Job: the ring by which a vacuum trap bolts onto a diffusion pump. All heights are from the joint face, z = 0.

The pump flange has a 400 bore, is 510 outside and has clearance holes for M12 on a 480 circle: sixteen on some pumps, eight on others. An eight-hole pump's rubber ring bears on our face between 430 and 448 across; a sixteen-hole pump is ISO-F 400, and its centring ring seals on the land next to our bore.

Above, our ring joins a housing of 3 mm mild steel. The housing's floor has a 510.4 hole. Its inside face is a 30° cone, rising outward through radius 255 at z = 23.5. Air pushes the housing down with 21 kN through this joint.

A cold screen hangs above: its underside is at z = 29 out to radius 186, then rises 15° outward. Stay at least 4 mm away. Washing solvent must drain into the bore, and nothing that traps gas may open into the vacuum. Sixty a year.

Two bolt patterns on one circle ask for sixteen M12 threads: an eight-hole pump takes every second one. They are blind, 18 deep with a 21 drill depth. The ring is 28 high, which leaves at least 5.6 of steel round each drilled end, or 2.8 over a 118° drill point, so no thread opens into vacuum.

The ring is flame-cut from S235 plate and turned. It enters the housing from inside, and a ledge 516 across rests on the cone. The ledge's edge and the cone form a V 2.8 deep, which is welded flush. Direct stress there is 21,000 / (2π × 258 × 2.8) = 4.6 MPa; bending adds much more, to an estimated 93.

The top falls 1.5 inward, then a funnel runs from radius 233 down to the 400 bore, so solvent drains and the cold screen stays clear. The joint face is cut after welding, which removes distortion under the seal.

The part in CadQuery (millimetres):

```python
"""Bottom flange."""

from math import cos, radians, tan
import cadquery as cq

BORE_R, FLANGE_R, BOLT_R = 200, 255, 240
BOLT_ANGLE = -12
BOLT_D = 12
BLANK_T = 15
EDGE = 0.7
BOTTOM_T, BOTTOM_LAND, FUNNEL_R, LEDGE_R, LEDGE_FALL = 28, 4, 233, 258, 1.5
TAPS, TAP_DEPTH, TAP_DRILL, DRILL_DEPTH = 16, 18, 10.2, 21
HOLE_BREAK = 0.5
WALL = 3
CONE = 30
FOOT_Z = 35
SLOPE, SECANT = tan(radians(CONE)), 1 / cos(radians(CONE))


def turned(section):
    """A round piece, from the (r, z) corners of its section."""
    return cq.Workplane("XZ").polyline(section).close().revolve(360, (0, 0, 0), (0, 1, 0))


def bottom_flange_lines():
    """Outside and bore. The ledge's edge and the lower cone form a V nearly as deep as the wall; welded flush, it drains to the bore."""
    ledge = FOOT_Z - BLANK_T + WALL * SECANT
    outside = [
        (FLANGE_R - EDGE, 0),
        (FLANGE_R, EDGE),
        (FLANGE_R, ledge),
        (LEDGE_R, ledge + (LEDGE_R - FLANGE_R) * SLOPE),
        (LEDGE_R, BOTTOM_T),
    ]
    return outside, [(FUNNEL_R, BOTTOM_T - LEDGE_FALL), (BORE_R, BOTTOM_LAND), (BORE_R, EDGE), (BORE_R + EDGE, 0)]


outside, bore = bottom_flange_lines()

# blind, so that no thread opens into the vacuum
tap = turned([
    (0, 0),
    (BOLT_D / 2 + HOLE_BREAK, 0),
    (BOLT_D / 2, HOLE_BREAK),
    (BOLT_D / 2, TAP_DEPTH),
    (TAP_DRILL / 2, TAP_DEPTH),
    (TAP_DRILL / 2, DRILL_DEPTH),
    (0, DRILL_DEPTH),
]).val()
taps = (
    cq.Workplane("XY")
    .polarArray(BOLT_R, BOLT_ANGLE, 360, TAPS)
    .eachpoint(lambda loc: tap.moved(loc))
)

result = turned(outside + bore).cut(taps)
```
